- Houses the bearings of a free-turning tower that carries a trailer's hitch ball.
- Datum: top of the tower's foot plate; z up.
- Socket round it: bore 50 from z 7 to 41, with a step at 7, and bore 40 down to −8. Four radial M8 screws at z 33 hold the bush.
- Below: an aluminium roof, −8 to −13, hole 40.2, with a greased O-ring at its top that seals on the bush; then a steel plate to −21. Free room to −75.
- Inside: needle bearing 35 × 42 × 20 at z 16.5–36.5, lip seal 42 × 4 above it; needle bearing 25 × 32 × 20 at −50 to −30; thrust bearing 17 × 30 × 9 at −60 to −51. The shaft is 31 across between them, with a 38 mm collar at 13.5–16.
- Loads: 4,450 N down; 2,800 N sideways at z 267.
- Rain from above, electronics below.
- 1,000 a year.

The sideways load puts 2,800 × 240.5 / 66.5 = 10.1 kN on the lower bearing, 32 mm below the socket. That bends the tube hardest at the roof: 324 N m on 39.94 outside and 33 inside is 97 MPa. C45 carries it. I keep the tube plain there, so the O-ring seals on a smooth surface and no groove weakens it.

The bush is turned in one piece. A 49.94 mm head stands on the socket's step and carries the 4,450 N; the tube goes on down to −65. Its end is closed by a 5 mm floor, which bears the thrust bearing and keeps water and grease off the electronics. An 18° cone at the end leads the tube through the O-ring.

Both needle seats, 41.97 and 31.97, are bored in one chucking so that they line up, and stay unplated. A groove 9 wide and 1.2 deep takes the four screws, so their marks don't jam the bush when it is drawn out. But they press right over the upper needle bearing, where the groove leaves (47.6 − 41.97) / 2 = 2.8 mm of wall, and its thin cup takes the shape of its seat. At 10 N m each screw would push with some 6 kN and pinch the needles. So they are tightened to 1 N m, about 0.6 kN each, and held by medium thread locker; the step carries the load, and the screws' ends in the groove keep the bush from rising.

The part in OpenSCAD (millimetres):

```openscad
// Swivel bush. A closed housing for the three bearings. It hangs in the socket by its shoulder, and keys the foot to the roof.

$fn = 96;
eps = 0.01;

SOCKET_D = 62;
SOCKET_H = 41;
SOCKET_BORE = 50;
SET_SCREW_Z = 33;
// the bush goes on down through the roof
SOCKET_STEP = 7;
TUBE_D = 40;
TUBE_END = -65;
TUBE_BORE = 33;
LEAD_IN_ANGLE = 18;  // the tube's end is led through the socket and the greased O-ring
BUSH_GROOVE = [47.6, 9];
// HK3520 and HK2520
UPPER_NEEDLES = [35, 42, 20];
LOWER_NEEDLES = [25, 32, 20];
UPPER_Z = 16.5;
LOWER_Z = -50;
THRUST_Z = -60;
THRUST_ROOM = 31;
STEM_COLLAR = [38, 2.5];

module ring(bore, outside, length) {
    difference() {
        cylinder(d = outside, h = length);
        translate([0, 0, -eps]) cylinder(d = bore, h = length + 2 * eps);
    }
}

BUSH_D = SOCKET_BORE - 0.06;
BUSH_TUBE = TUBE_D - 0.06;
NEEDLE_PRESS = 0.03;  // the cups' seats are N7
COLLAR_Z = UPPER_Z - 0.5 - STEM_COLLAR[1];

r = BUSH_D / 2;
tube = BUSH_TUBE / 2;
bore = TUBE_BORE / 2;
room = THRUST_ROOM / 2;
collar = STEM_COLLAR[0] / 2 + 0.5;
upper = (UPPER_NEEDLES[1] - NEEDLE_PRESS) / 2;
lower = (LOWER_NEEDLES[1] - NEEDLE_PRESS) / 2;
lower_top = LOWER_Z + LOWER_NEEDLES[2];
floor = COLLAR_Z - 0.5;
cone_top = TUBE_END + 1 / tan(LEAD_IN_ANGLE);

// Half the section of a round piece, as radius and height.
module section() {
    polygon([
        // outside, from the tube's end up
        [0, TUBE_END],
        [tube - 1, TUBE_END],
        [tube, cone_top],
        [tube, SOCKET_STEP],
        [r - 0.5, SOCKET_STEP],
        [r, SOCKET_STEP + 0.5],
        [r, SOCKET_H - 0.5],
        [r - 0.5, SOCKET_H],
        // inside, from the mouth down
        [upper + 0.3, SOCKET_H],
        [upper, SOCKET_H - 1],
        [upper, UPPER_Z],
        [collar, UPPER_Z],
        [collar, floor],
        [bore + 1.5, floor],
        [bore, floor - 1.5],
        [bore, lower_top + 2],
        [lower, lower_top],
        [lower, LOWER_Z],
        [room, LOWER_Z],
        [room, THRUST_Z],
        [0, THRUST_Z]
    ]);
}

module bush() {
    difference() {
        rotate_extrude() section();
        translate([0, 0, SET_SCREW_Z - BUSH_GROOVE[1] / 2])
            ring(BUSH_GROOVE[0], SOCKET_D, BUSH_GROOVE[1]);
    }
}

bush();
```
